The nose of our Venus entry capsule takes the fiercest heating, and the main heat shield is only 13 mm thick there. Please design a second layer to go behind it.

Datum: the capsule's centre, with angles from the nose. The main shield's inner face is a sphere of 512 mm radius; your part is bonded to it. We want at least 23 mm of shield in total, out to at least 55 degrees all round. Behind you comes an insulating core that will be moulded to your inner face. The pressure hull's lowest point is 465 mm from the centre, and the core needs at least 30 mm there.

At entry the capsule slows at 350 g, and the core presses on your inner face with up to 3 MPa. Quantity: two a year.

Phenolic chars instead of melting, and its char goes on shielding what lies behind.

The part is a plain spherical cap: outer radius 512 mm to fit the shield, inner radius 499 mm. Its 13 mm wall makes 26 mm in all, and equals the thickest wall that our press cures through. The core keeps 499 - 465 = 34 mm over the hull.

The cap reaches 60 degrees from the nose, so its rim has a radius of 443 mm. An even wall cures evenly, and the open bowl shape leaves a two-part mould without undercuts. Compression moulding needs that mould even for two parts a year. The alternative, machining a thick block, runs into the same curing limit.

There are no holes or fixings. The 3 MPa passes straight through the wall as compression.

CAD program (FreeCAD, mm):

```python
"""Nose ablator."""

import math
import FreeCAD as App
import Part
from FreeCAD import Vector


def sin(angle):
    return math.sin(math.radians(angle))


def cos(angle):
    return math.cos(math.radians(angle))


def stations(radius, start, end, step):
    count = math.ceil(abs(end - start) / step - 1e-6)
    angles = [start + (end - start) * k / count for k in range(count + 1)]
    return [(round(radius * sin(a), 9), -radius * cos(a)) for a in angles]


CAPSULE_R = 525
ABLATOR_T, NOSE_POLAR = 13, 60  # the thickest wall that the press cures; a second layer doubles it over the nose
LINER_R = CAPSULE_R - ABLATOR_T


def meridian(points):
    corners = [Vector(r, 0, z) for r, z in points]
    return Part.Face(Part.makePolygon(corners + corners[:1]))


def turning(outline):
    return meridian(outline).revolve(Vector(0, 0, 0), Vector(0, 0, 1), 360)


LINER_STEP = 5
NOSE_LAYER = [stations(r, 0, NOSE_POLAR, step=LINER_STEP) for r in (LINER_R, LINER_R - ABLATOR_T)]


def shell_between(outside, inside):
    return turning([*outside, *reversed(inside)])


result = shell_between(*NOSE_LAYER)
Part.show(result)
```
